Job: guide a valve's shaft where it leaves the housing, carry the nut that holds the shaft up, and keep the shaft's O-ring in place. Depths count from the floor of the housing's recess.

- The recess is 35 mm across and 2.3 mm deep.
- Below its floor an 18.5 mm gland goes down 7.2 mm, with a 60° lead-in that opens to 19.75 mm.
- At the gland's bottom, an O-ring of 2.62 mm cord needs a groove 3.7 mm long.
- The shaft is 14.45 mm up to 0.3 mm below the recess floor and has a 14.29 mm thread above. It turns a quarter turn at a time.
- A nut, 22.2 mm across flats, turns with the shaft. Its underside is 2.5 mm above the recess floor and presses with about 280 N as fitted at 20 °C.
- Levers push the shaft sideways.

It works dry in air, from -26 to 150 °C, without scoring the shaft. The fitter pushes the O-ring home with it. Make 1,000 a year.

One stepped ring can do all three jobs. It is turned from PEEK rod, which runs dry on steel and still bears this load at 150 °C, though it begins to soften at about 143 °C.

The step is 18.4 mm across and 3.5 mm long. It leaves exactly 3.7 mm of the 7.2 mm gland for the O-ring, and its flat end pushes the ring home. The 14.5 mm bore runs through step and flange. It guides the shaft's plain part inside the step, over about 3 mm, so the shaft cannot lean on the steel.

The flange is 34.8 mm across and 2.5 mm thick. It rests on the recess floor, so the nut's thrust goes into the housing and never onto the O-ring. Under the nut the pressure is below 2 MPa as fitted. At 150 °C the steel holds back the PEEK's growth in thickness, which adds up to about 0.0040 × 3,500 = 14 MPa. PEEK creeps at that heat, so once cold the flange can be up to 0.0040 × 2.5 = 0.01 mm thinner. That can end the nut's thrust, but the float it gives the shaft is just as small. The flange stands 0.2 mm above the recess, so anything bolted on top needs an opening there.

Play is 0.05 mm on the shaft, 0.1 mm in the gland and 0.2 mm in the recess, because PEEK grows more than steel. Every corner except the root of the step is broken by 0.3 mm.

The model, in build123d:

```python
"""Upper bearing. Its step enters the gland, guides the journal and closes the O-ring's groove."""

from build123d import *

EDGE = 0.3
RECESS_D = 35
RECESS_FLOOR = 46.2
GLAND_D = 18.5
GLAND_FLOOR = 39
GUIDE_BORE = 14.5
GROWTH_PLAY = 0.1
BEARING_D, BEARING_T = RECESS_D - 0.2, 2.5
GROOVE_W = 3.7  # for a 2.62 cord, between the gland's floor and the upper bearing's step
STEP_D, STEP_T = GLAND_D - GROWTH_PLAY, RECESS_FLOOR - GLAND_FLOOR - GROOVE_W

with BuildPart() as bearing:
    with BuildSketch(Plane.XZ) as section:
        Polygon((GUIDE_BORE / 2, -STEP_T), (STEP_D / 2, -STEP_T), (STEP_D / 2, 0), (BEARING_D / 2, 0),
                (BEARING_D / 2, BEARING_T), (GUIDE_BORE / 2, BEARING_T), align=None)
        chamfer(section.vertices().sort_by_distance((STEP_D / 2, 0, 0))[1:], EDGE)
    revolve(axis=Axis.Z)

result = bearing.part
```
